Mount a depth camera in front of the left hand console of a self-driving chair, looking straight ahead. 20 a year.

Datum: the axis of the arm tube inside the console, at the console's rear reference face. The console's flat underside is 15 mm below the axis. Two M4 threads in the tube can be reached through it from below, 34 and 58 mm ahead. The console's front wall is 113 mm ahead, and the camera's cable leaves it on the axis.

The camera is 124 wide, 29 high and 26 deep, and weighs 116 g. Its back has two M4 threads, 95 mm apart at mid-height, and a USB plug near the middle that passes a 15 mm hole. The plug and its bend need 40 mm behind the camera.

Riders will knock it and grab it, and its aim must not shift.

The camera weighs little; hands are the real load. So I choose 4.76 mm steel, far stiffer than the weight asks, laser cut, folded once and powder coated.

The base lies under the console and shares its two M4 screws, at 34 and 58 mm. Two screws in line along the arm set the aim, and they alone would need no extra holes in the console. Plain 4.5 mm holes don't hold it: 24 mm apart, they let the bracket turn 1.2° either way. At 1 N m each screw clamps with 1.2 kN, so friction of 0.2, 12 mm from their middle, holds 5.8 N m, and 41 N sideways at the camera's face, 140 mm ahead of that middle, overcomes it. So both holes are countersunk from below, 90° and 9 mm wide, for countersunk M4x12 screws, which centre themselves and leave no play. That alone won't stand a hand's 200 N sideways: less friction, it puts 930 N on each screw, which nothing supports for 7.5 mm between tube and countersink, and bends it at 1,100 MPa, where even class 10.9 yields at 940. So two more screws, M4x16, go through the base and the console's 3 mm floor into nuts on washers, 98 mm ahead and 13 mm either side of the middle, also at 1 N m. On the console the bracket can then turn only about the second screw, and friction of 240 N at each of the others, 24, 42 and 42 mm from it, holds 26 N m, or 200 N at the camera's face, 128 mm ahead of it; the countersunk screws' own stiffness comes on top. But the console itself is held on the arm by the same two M4 screws, and its sleeve has 0.15 mm of play all round on 72 mm of tube, so a hand could still turn console and camera together, by 0.24° or 4 mm a metre. I therefore ask the console's designer for two changes to the left console: 4.5 mm holes in its floor for the two added screws, and its sleeve bedded on the tube in epoxy, clear of the threads. The bracket stands the 200 N only with both.

The front folds up into a plate whose face is 160 mm ahead. That leaves 47 mm between the camera's back and the console for plug and bend. The camera's centre is level with the arm's axis, so the cable runs straight across.

The base is 40 mm wide under the console and flares to 113 mm at the fold, which puts each camera screw's axis 9 mm from the edge. A 15 mm hole in the middle passes the plug. A hand that grabs the camera meets the plate's two upper corners. Square, they would stand 2 mm out past the camera's round ends, so they are rounded to 9 mm and lie behind them. The camera's holes are drilled after bending, so an error in the fold's place doesn't lift it. An error in its angle still tilts it, and each degree moves the aim by 17 mm a metre, so the fold is checked and corrected to within 0.5° of square before drilling.

CAD program (FreeCAD, mm):

```python
"""Camera bracket."""

import math
import FreeCAD as App
import Part
from FreeCAD import Vector

SIDES = (1, -1)
UP = Vector(0, 0, 1)
CLEAR = {4: 4.5}  # clearance holes
PLATE = 4.76
ARM_WAY_D = 15
CONSOLE_FLOOR = -15
ARM_SCREWS = (-34, -58)
SINK_D = 9  # countersink for an M4 screw
GRIP_SCREWS = (26, -98)  # two more, through the console's floor: distance apart, and y
CAMERA_Y = -160
CAMERA_SCREWS = 95


def pair(dx, centre=(0, 0)):
    return [(centre[0] + s * dx / 2, centre[1]) for s in SIDES]


def rounded(corners, radii):
    """The face inside a polygon with rounded corners."""
    bends = []
    for i, (c, r) in enumerate(zip(corners, radii)):
        a = (corners[i - 1] - c).normalize()
        b = (corners[(i + 1) % len(corners)] - c).normalize()
        angle = a.getAngle(b) / 2
        reach = r / math.tan(angle)
        middle = c + (a + b).normalize() * (r / math.sin(angle) - r)
        bends.append((c + a * reach, middle, c + b * reach))
    edges = []
    for i, (start, middle, end) in enumerate(bends):
        if radii[i] > 0:
            edges.append(Part.Arc(start, middle, end).toShape())
        edges.append(Part.LineSegment(end, bends[(i + 1) % len(bends)][0]).toShape())
    return Part.Face(Part.Wire(edges))


CAMERA_HOLES = [(*p, CLEAR[4]) for p in pair(CAMERA_SCREWS)] + [(0, 1, ARM_WAY_D)]  # the camera's two M4 holes, and its USB plug

low, half = CONSOLE_FLOOR - PLATE, CAMERA_SCREWS / 2 + 9
top = 14
plan = [(20, ARM_SCREWS[0] + 12), (20, CAMERA_Y + 60), (half, CAMERA_Y + 30), (half, CAMERA_Y - 5)]

# the bent sheet, seen from the side
section = [
    (CAMERA_Y, top),
    (CAMERA_Y, low),
    (0, low),
    (0, CONSOLE_FLOOR),
    (CAMERA_Y + PLATE, CONSOLE_FLOOR),
    (CAMERA_Y + PLATE, top),
]
sheet = rounded([Vector(-half - 5, y, z) for y, z in section], [0, PLATE + 5, 0, 0, 5, 0])
bracket = sheet.extrude(Vector(2 * (half + 5), 0, 0))

outline = plan + [(-x, y) for x, y in plan[::-1]]
blank = rounded([Vector(x, y, low - 1) for x, y in outline], [5, 10, 5, 0, 0, 5, 10, 5])
bracket = bracket.common(blank.extrude(UP * 50))

# upper corners, where hands grab
upper = [
    e for e in bracket.Edges
    if abs(e.CenterOfMass.z - top) < 0.01 and abs(abs(e.CenterOfMass.x) - half) < 0.01
]
bracket = bracket.makeFillet(9, upper)

holes = []
for y in ARM_SCREWS:  # countersunk from below, so the screws centre the bracket
    holes.append(Part.makeCylinder(CLEAR[4] / 2, PLATE + 2, Vector(0, y, low - 1), UP))
    holes.append(Part.makeCone(SINK_D / 2, CLEAR[4] / 2, (SINK_D - CLEAR[4]) / 2, Vector(0, y, low), UP))
for x, y in pair(GRIP_SCREWS[0], (0, GRIP_SCREWS[1])):
    holes.append(Part.makeCylinder(CLEAR[4] / 2, PLATE + 2, Vector(x, y, low - 1), UP))
for x, z, d in CAMERA_HOLES:
    holes.append(Part.makeCylinder(d / 2, PLATE + 2, Vector(x, CAMERA_Y - 1, z), Vector(0, 1, 0)))

result = bracket.cut(holes).removeSplitter()
Part.show(result)
```
